Behind its middle, an instrument's sheet cover needs a support between the frame and the roof, 24.8 mm apart. Two countersunk M3 screws come down through the roof, 9.5 mm each side of the centre line, and reach 6.8 mm below its underside; their conical heads stand about 0.6 mm proud beneath the sheet, 4.1 mm across there. From below, two M3 cap screws on the same axes reach 5.3 mm above the frame. A thumbscrew's M5 thread lies 17 mm ahead, and the cover is 29.6 mm wide inside. The only load is handling: the 310 g instrument may be lifted by its cover, about 3 N. We build 200 a year.

With four screws on two common axes, one plain block does the job: 26 × 10 × 24.8 mm, milled from 6061-T6. Two separate pillars could turn as their screws are tightened; a single block cannot.

The height is the full gap, so the roof is clamped flat and does not bow. The 10 mm length leaves 3.5 mm of metal each side of a thread, and 9.5 mm to the edge of the thumbscrew's thread.

Each end is tapped 8 mm deep, more than either screw reaches. A 2.5 mm pilot hole runs right through, so chips and coolant drain. The countersinks are 4.8 mm wide and take the cones of the cover screws, which would otherwise land on the post before the sheet is tight. Both ends are made alike, so the post cannot be fitted upside down.

CAD program (build123d, mm):

```python
"""Cover post."""

from build123d import *

HEIGHT = 34
SHEET = 1.2
ROOF = HEIGHT - SHEET
SCREW_X = 9.5
M3, M25, M2 = 3, 2.5, 2
PITCH = {M2: 0.4, M25: 0.45, M3: 0.5, 5: 0.8}
FRAME_T = 8
BLOCK_W = 26
POST_L, POST_H, POST_SINK, POST_TAP_DEPTH = 10, ROOF - FRAME_T, 4.8, 8
UP = (Align.CENTER, Align.CENTER, Align.MIN)

with BuildPart() as post:
    Box(BLOCK_W, POST_L, POST_H, align=UP)
    # Both ends are alike, so it stands either way up
    for end in (Pos(Z=POST_H), Rot(X=180)):
        with Locations(*[end * Pos(x, 0) for x in (-SCREW_X, SCREW_X)]):
            CounterSinkHole(M3 / 2, POST_SINK / 2, POST_TAP_DEPTH, 90)
            Hole((M3 - PITCH[M3]) / 2)

result = post.part
```
